In a robot's forearm this part links the roll reducer's output ring to the turning neck, with 44 N m of peak torque and about 35 N m of bending. From the output ring's face as datum (ring 60 mm across, eight M3 threads on 54 mm), a spinning hub on the axis ends in a floating bearing (32 mm outside, 0.5 to 7.5 mm) and a lip seal (26 mm outside, 9 to 13 mm), a 65 × 85 × 10 support bearing sits at 17.5 to 27.5 mm, and the neck, with a 65 mm pilot 3 mm deep and eight M4 screws on 50 mm, seats at 31.5 mm. A 16 mm cable sleeve with a flange 39.7 mm across and 1.9 mm thick must be trapped against the neck; the casing round it all is 80 mm inside, and 200 are made yearly.

One turned piece holds all the seats on one axis. 6061-T6 is enough, as no seal or ball runs on it directly.

At the rear a 3 mm lip with a 60 mm bore centres it on the output ring. The body is 70 mm across, 5 mm clear of the casing, and steps to a 65 mm journal and pilot. Inside, stepped bores take the hub's bearing, with 0.5 mm of end room so that it floats, then the seal and the sleeve. A front recess 40 mm wide and 2 mm deep holds the sleeve's flange.

The M3 heads sink to 18 mm from the ring's face, which leaves 2.5 mm under the journal. At peak torque each carries 44 / (8 × 0.027) = 204 N. The M4 threads sit halfway between them, with about 5 mm of metal to each recess.

CAD program (FreeCAD, mm):

```python
"""J4 hollow shaft, about the roll axis: the output ring's face is at z = 40.5, and the turning neck lies toward +z."""

import math
import FreeCAD as App
import Part
from FreeCAD import Vector

UP = Vector(0, 0, 1)
LEAD = 0.5
SLIP = 0.04
PRESS = 0.01
FLOAT = 0.5
PITCH = {3: 0.5, 4: 0.7, 5: 0.8, 6: 1, 8: 1.25, 10: 1.5}
CLEAR = {3: 3.4, 4: 4.5, 5: 5.5, 6: 6.6, 8: 9, 10: 11}
SINK = {3: 6, 4: 8, 5: 9.5, 6: 11, 8: 14}
DRILL_POINT = 140
NECK_LENGTH = 68
NECK_GAP = 1


class Reducer:
    """A strain-wave unit with its crossed-roller bearing: the ring carries the flexspline."""

    def __init__(self, spline_d, length, spline_circle, screw, count):
        self.spline_d = spline_d
        self.length = length
        self.spline_circle = spline_circle
        self.screw = screw
        self.count = count


SIZE_17 = Reducer(60, 32.5, 54, 3, 8)
J4_RING = 8
J4_SHAFT_CIRCLE = 50
J4_BEARING = (65, 85, 10)
J4_TIP = (20, 32, 7)
J4_TIP_X = 41
J4_FRONT_SEAL = (20, 26, 4)
J4_FRONT_SEAL_X = 49.5


def spun(points):
    """A body of revolution through (radius, height) points."""
    corners = [Vector(r, 0, z) for r, z in points]
    return Part.Face(Part.makePolygon(corners + corners[:1])).revolve(Vector(0, 0, 0), UP, 360)


def ring(z, circle, count, start=0.0):
    angles = [math.radians(start + 360 * k / count) for k in range(count)]
    return [Vector(circle / 2 * math.cos(a), circle / 2 * math.sin(a), z) for a in angles]


def tapped(spots, size, depth):
    drill = round((size - PITCH[size]) * 10 + 0.01) / 10
    drilled_depth = depth + 2 * PITCH[size]
    point = drill / 2 / math.tan(math.radians(DRILL_POINT / 2))
    tool = spun([(0, 0.3), (size / 2, 0.3), (size / 2, -depth), (drill / 2, -depth),
                 (drill / 2, -drilled_depth), (0, -drilled_depth - point)])
    return [tool.translated(spot) for spot in spots]


def clear(spots, size, depth, sunk):
    """Through holes with a counterbore that rises above the spots."""
    d, sink = CLEAR[size], SINK[size]
    tool = spun([(0, sunk), (sink / 2, sunk), (sink / 2, 0), (d / 2, 0),
                 (d / 2, -depth - 0.3), (0, -depth - 0.3)])
    return [tool.translated(spot) for spot in spots]


def journal(bearing):
    return bearing[0] + PRESS * (1 if bearing[0] > 10 else 0.8)


def floating(bearing):
    return bearing[1] + SLIP / 2


def side(start, steps):
    points = []
    for d, end in steps:
        points += [(d / 2, start), (d / 2, end)]
        start = end
    return points


def turned(start, outside, inside):
    """outside, inside: steps as (diameter, z at their end), from z = start upward. Every outer corner has a lead-in."""
    points = [Vector(r, 0, z) for r, z in side(start, outside) + side(start, inside)[::-1]]
    section = []
    for before, here, after in zip(points[-1:] + points, points, points[1:] + points[:1]):
        a, b = here - before, after - here
        lead = min(LEAD, 0.4 * a.Length, 0.4 * b.Length)
        if a.cross(b).y < 0 and lead > 0.1:
            section += [here - a * (lead / a.Length), here + b * (lead / b.Length)]
        else:
            section.append(here)
    return spun([(p.x, p.z) for p in section])


J4_SPLINE = J4_RING + SIZE_17.length
J4_END = NECK_LENGTH + NECK_GAP + 3
J4_SLEEVE = (16, 13)

shaft = turned(
    J4_SPLINE - 3,
    [(70, NECK_LENGTH - J4_BEARING[2]),
     (journal(J4_BEARING), NECK_LENGTH + 0.5),
     (J4_BEARING[0] - SLIP, J4_END)],
    [(SIZE_17.spline_d, J4_SPLINE),
     (floating(J4_TIP), J4_TIP_X + J4_TIP[2] + FLOAT),
     (J4_FRONT_SEAL[1], J4_FRONT_SEAL_X + J4_FRONT_SEAL[2]),
     (J4_SLEEVE[0] + 0.1, J4_END - 2),
     (40, J4_END)])

spline_screws = clear(ring(J4_SPLINE + 18, SIZE_17.spline_circle, SIZE_17.count),
                      SIZE_17.screw, 18, J4_END - J4_SPLINE - 17.7)
neck_screws = tapped(ring(J4_END, J4_SHAFT_CIRCLE, 8, 22.5), 4, 10)

result = shaft.cut(spline_screws + neck_screws)
Part.show(result)
```
